Ring and little finger of a prosthetic hand each turn on a pin that goes in from the little finger's side. One pin should serve both.

Measured inward from the outer face of the outer lug: the lug is reamed Ø4 and is 2.5 mm thick at the ring finger, 2.9 at the little finger. Then comes the finger's bronze bush, 4 mm bore and 14.3 long, and behind it a loose 1.85 mm washer at the ring finger, or a 1.5 mm cheek bored Ø4 at the little finger. At 19 mm a flat seat follows, with an M3 thread behind it, only 4.4 mm deep at the ring finger.

The finger swings 45 degrees. If 3 kg catches a fingertip and bends it back onto its stop, the pin sees about 440 N, spread along the bush. The little finger passes close to the ring finger's lug, so little may stand out there. It has to unscrew for service. 600 a year.

One shoulder screw does both jobs: bearing pin and fastener. It is turned from 17-4 PH stainless bar, already hardened to H1025, which yields at about 1,000 MPa and stands sweat.

The shank is Ø3.96 for a running fit and 19 mm long. It seats on the flat just as the head meets the lug, so the lug is not squeezed and the finger stays free. With 440 N spread along the bush, the shank bends with about 1,160 N mm on 6.1 mm³, or 190 MPa.

Behind the shoulder a 1.1 mm relief, Ø2.3, lets the thread run out and the shoulder sit flat. The M3 end stops 4.3 mm from the shoulder, just inside the shallower hole.

The relief decides the steel. It is loaded hardest at the ring finger, where the loose washer doesn't hold the shank sideways. About 200 N crosses its 1.1 mm to the thread: 220 N mm on 1.2 mm³, or 185 MPa, and tightening to 0.4 N m adds some 160. That makes 345 MPa, about 100 more than annealed 303 bears before it yields. The hardened 17-4 PH bears it nearly three times over.

The head is Ø6.3 and only 1.8 mm high, with a 2.5 mm hexagon socket 1.2 mm deep.

The model, in CadQuery:

```python
"""Short knuckle pin, of 17-4 PH stainless steel hardened to H1025."""

import math
import cadquery as cq

EDGE = 0.3
RUN = 0.04
PITCH = 0.5  # ISO 261, coarse
PIN_D = 4
HEAD_D, HEAD_T, KEY_AF, KEY_DEPTH = 6.3, 1.8, 2.5, 1.2
SHORT_PIN = 19
PIN_THREAD = 4.3
PIN_RELIEF = 1.1
THREAD = 3

relief_d = THREAD - 1.4 * PITCH

head = (
    cq.Workplane("XY", origin=(0, 0, -HEAD_T))
    .circle(HEAD_D / 2)
    .extrude(HEAD_T)
    .edges("%CIRCLE")
    .chamfer(EDGE)
)

shoulder = (
    cq.Workplane("XY")
    .circle((PIN_D - RUN) / 2)
    .extrude(SHORT_PIN)
    .faces(">Z")
    .edges()
    .chamfer(EDGE)
)

relief = cq.Workplane("XY", origin=(0, 0, SHORT_PIN)).circle(relief_d / 2).extrude(PIN_RELIEF)

thread = (
    cq.Workplane("XY", origin=(0, 0, SHORT_PIN + PIN_RELIEF))
    .circle(THREAD / 2)
    .extrude(PIN_THREAD - PIN_RELIEF)
    .faces("<Z")
    .edges()
    .chamfer((THREAD - relief_d) / 4)
    .faces(">Z")
    .edges()
    .chamfer(EDGE)
)

key_socket = (
    cq.Workplane("XY", origin=(0, 0, -HEAD_T))
    .polygon(6, KEY_AF / math.cos(math.radians(30)))
    .extrude(KEY_DEPTH)
)

result = head.union(shoulder).union(relief).union(thread).cut(key_socket)
```
